The nose bay of a spray drone holds its flight electronics behind a flat bulkhead. Leads and the brackets that carry the equipment tray must pass from the frame's front beam into the bay without letting in spray.

Datum: centre of the beam's front wall, x to the left. The wall leans back 13°.

- Bulkhead: 3 mm ASA, upright. Its front face is 19.8 mm ahead of the datum, and its opening is 330.6 x 64.6 mm.
- Beam: M4 threads at x = ±38 and ±131, each at -2 and +16 up the wall. The brackets are screwed on here, over this part.
- Leads: a 54 x 40 mm window in the beam at x = 84, to be closed by a split rubber grommet made for a 2.5 mm wall. The beam's wall has two more windows, at x = 0 and -84, which this part must cover.
- The brackets carry the tray's weight; this part seals, and holds the bulkhead, about 0.15 kg, which is fixed to nothing else.
- 200 a year.

This is a shallow box between an upright plate and a leaning wall, wide and thin. At 200 a year I sinter it in PA12, which makes the slanted end without a tool.

The box is drawn 330 mm wide and 64 mm high outside, 0.3 mm clear of the bulkhead all round. In width that is too little: sintering holds about ±0.3%, here ±1 mm, so a box can come out 0.4 mm wider than the opening. Before it is made, its two side walls must be thinned from outside to 2 mm, which makes it 329 mm wide; the flange stays as it is. The other walls are 2.5 mm, as the grommet asks at the rear. Both thicknesses are enough because the box carries only the squeeze of the screws and the bulkhead's 1.5 N.

The rear end is closed and cut to the beam's 13° lean, so it lies flat on the metal. It has eight 4.5 mm holes, and the brackets' own screws clamp it there. The four at x = ±131 can stray 0.4 mm in sintering, and 4.5 mm gives an M4 screw only 0.25 mm to each side, so these four must be made 5 mm. One 54 x 40 mm opening matches the beam's window for the leads. The front is open, which leaves room for the brackets.

A flange stands out 5 mm round the mouth and lies on the bulkhead's front face. It gives the glue a broad joint that closes the gap round the box.

The part in CadQuery (millimetres):

```python
"""Nose duct, in the drone's axes: x to the left, y aft, z up. The brief's datum lies at (0, -283.2, 545.2)."""

import math
import cadquery as cq

SIDES = (-1, 1)  # right, left
CLEARANCE = {3: 3.4, 4: 4.5, 5: 5.5, 6: 6.6, 8: 9}  # ISO 273, medium
FRAME_SLOPE, FRAME_Y, FRAME_Z = 13, 12, 477
ROOT_Y = 261  # from the middle to the end beams and the arm roots
BEAM_W = 84
BEAM_WINDOWS = (-84, 84)
BEAM_WINDOW = (54, 40)
DUCT_SCREW_XS, DUCT_SCREW_ZS = (38, 131), (-2, 16)  # in the beams' outer walls
DUCT_SCREWS = [(s * x, z) for s in SIDES for x in DUCT_SCREW_XS for z in DUCT_SCREW_ZS]
BULKHEAD_Y, BULKHEAD_T = -300, 3
DUCT_W, DUCT_H, DUCT_T, DUCT_FLANGE = 325, 64, 2.5, 5  # inside width, outside height, wall

slope = math.radians(FRAME_SLOPE)
reach = ROOT_Y + BEAM_W / 2
BEAM_FACE = cq.Plane(
    origin=(0, FRAME_Y - reach * math.cos(slope), FRAME_Z + reach * math.sin(slope)),
    xDir=(1, 0, 0),
    normal=(0, -math.cos(slope), math.sin(slope)),
)  # z points into the bay and y up


def about(size, middle=0):
    return middle - size / 2, middle + size / 2


def on_duct(z, out=0):
    """y and z of the point at that height which stands so far off the duct's sloping back wall."""
    origin = BEAM_FACE.toWorldCoords((0, 0, DUCT_T + out))
    return origin.y + (z - origin.z) * math.tan(slope), z


low, high = about(DUCT_H, round(BEAM_FACE.origin.z))
wall = BULKHEAD_Y - BULKHEAD_T
mouth = wall - DUCT_T

flange = (
    cq.Workplane("XZ", origin=(0, wall, (low + high) / 2))
    .rect(DUCT_W + 2 * (DUCT_T + DUCT_FLANGE), DUCT_H + 2 * DUCT_FLANGE)
    .extrude(DUCT_T)
)
hollow = (
    cq.Workplane("YZ")
    .polyline([(mouth, low + DUCT_T), on_duct(low + DUCT_T), on_duct(high - DUCT_T), (mouth, high - DUCT_T)])
    .close()
    .extrude(DUCT_W / 2, both=True)
)
duct = (
    cq.Workplane("YZ")
    .polyline([(mouth, low), on_duct(low, -DUCT_T), on_duct(high, -DUCT_T), (mouth, high)])
    .close()
    .extrude(DUCT_W / 2 + DUCT_T, both=True)
    .union(flange)
    .cut(hollow)
)

screw_holes = cq.Workplane(BEAM_FACE).pushPoints(DUCT_SCREWS).circle(CLEARANCE[4] / 2).extrude(DUCT_T)
cable_entry = (
    cq.Workplane(BEAM_FACE)
    .pushPoints([(BEAM_WINDOWS[1], 0)])
    .placeSketch(cq.Sketch().rect(*BEAM_WINDOW).vertices().fillet(8))
    .extrude(DUCT_T)
)
duct = duct.cut(screw_holes).cut(cable_entry)

result = duct
```
